This fixed contact carries 26 A between a cable and one pole of a solar isolator, where two spring leaves, each 8 mm wide and reaching 17.8 mm from the shaft axis, slide onto its two faces with about 4.3 N each. With that axis as datum, the leaves come to rest 22.5° below the horizontal on the right, a rotor of 12.7 mm radius turns beside the contact's tip, and a latching 9.5 × 1.2 mm receptacle is pushed on from above, centred 25 mm to the right, over a tab that starts at the insulating deck's edge 32 mm up and is 12 mm long. The deck holds the contact in a flat bed and the next deck clamps it there, in a dry housing at -30 to 60 °C outside; the yearly need is 200,000.

The cable joins at the top and the leaves touch below the axis, so the contact is a flat L: a leg 25 mm out from the shaft and a finger 7 mm below it. Being flat, it needs no bend and is blanked in one stroke.

The receptacle sets the thickness of 1.21 mm. Finger and leg are 8 mm wide, as wide as the leaves, which gives 26 / (8 × 1.21) = 2.7 A/mm² in copper. The finger stops about 1 mm short of the rotor, and the leaves still overlap it by some 4 mm.

A 2 mm hole in the 9.5 mm tab takes the receptacle's latch. The push that seats it goes down the leg and lands on the bed's edge under the finger.

Tumbling rounds the edges to 0.2 mm, so that the leaves ride up instead of scraping. Silver keeps the rubbing faces conductive.

The part in FreeCAD (millimetres):

```python
"""Long contact."""

import math

import FreeCAD as App
import Part
from FreeCAD import Vector

SWITCH_SIZE = 64
CONTACT_T, CONTACT_W, CONTACT_X, FINGER_Y, FINGER_TIP, TAB_W, TAB_L = 1.21, 8, 25, 7, 13, 9.5, 12  # tabs 9.5 x 1.2
LEAD_IN = 0.2


def outline(points):
    """A polygon, anticlockwise, of corners (x, y) or (x, y, radius)."""
    corners = [Vector(point[0], point[1], 0) for point in points]
    bends = []
    for i, point in enumerate(points):
        corner = corners[i]
        if any(point[2:]):
            radius = point[2]
            back = (corners[i - 1] - corner).normalize()
            ahead = (corners[(i + 1) % len(corners)] - corner).normalize()
            half = back.getAngle(ahead) / 2
            start = corner + back * (radius / math.tan(half))
            middle = corner + (back + ahead).normalize() * (radius / math.sin(half) - radius)
            end = corner + ahead * (radius / math.tan(half))
            bends.append((start, middle, end))
        else:
            bends.append((corner,))
    edges = []
    for i, bend in enumerate(bends):
        edges.append(Part.LineSegment(bends[i - 1][-1], bend[0]).toShape())
        if len(bend) == 3:
            edges.append(Part.Arc(*bend).toShape())
    return Part.Face(Part.Wire(edges))


def contact_outline(finger_y, play=0):
    """A fixed contact: the finger points at the shaft, the leg leaves the deck at the top as a tab."""
    half, edge = CONTACT_W / 2 + play, SWITCH_SIZE / 2
    inner, outer, tab = CONTACT_X - half, CONTACT_X + half, TAB_W / 2
    return outline([(FINGER_TIP, finger_y - half, 1.5), (outer, finger_y - half, 2), (outer, edge), (CONTACT_X + tab, edge), (CONTACT_X + tab, edge + TAB_L, 1.5),
                    (CONTACT_X - tab, edge + TAB_L, 1.5), (CONTACT_X - tab, edge), (inner, edge), (inner, finger_y + half, 1), (FINGER_TIP, finger_y + half, 1.5)])


finger_y = -FINGER_Y

contact = contact_outline(finger_y).translated(Vector(0, 0, -CONTACT_T / 2)).extrude(Vector(0, 0, CONTACT_T))
rims = [e for e in contact.Edges if abs(e.CenterOfMass.z) > CONTACT_T / 4]
contact = contact.makeFillet(LEAD_IN, rims)  # tumbled edges, on which the leaves ride up
contact = contact.cut(Part.makeCylinder(1, 2 * CONTACT_T, Vector(CONTACT_X, SWITCH_SIZE / 2 + TAB_L / 2, -CONTACT_T)))

result = contact
Part.show(result)
```
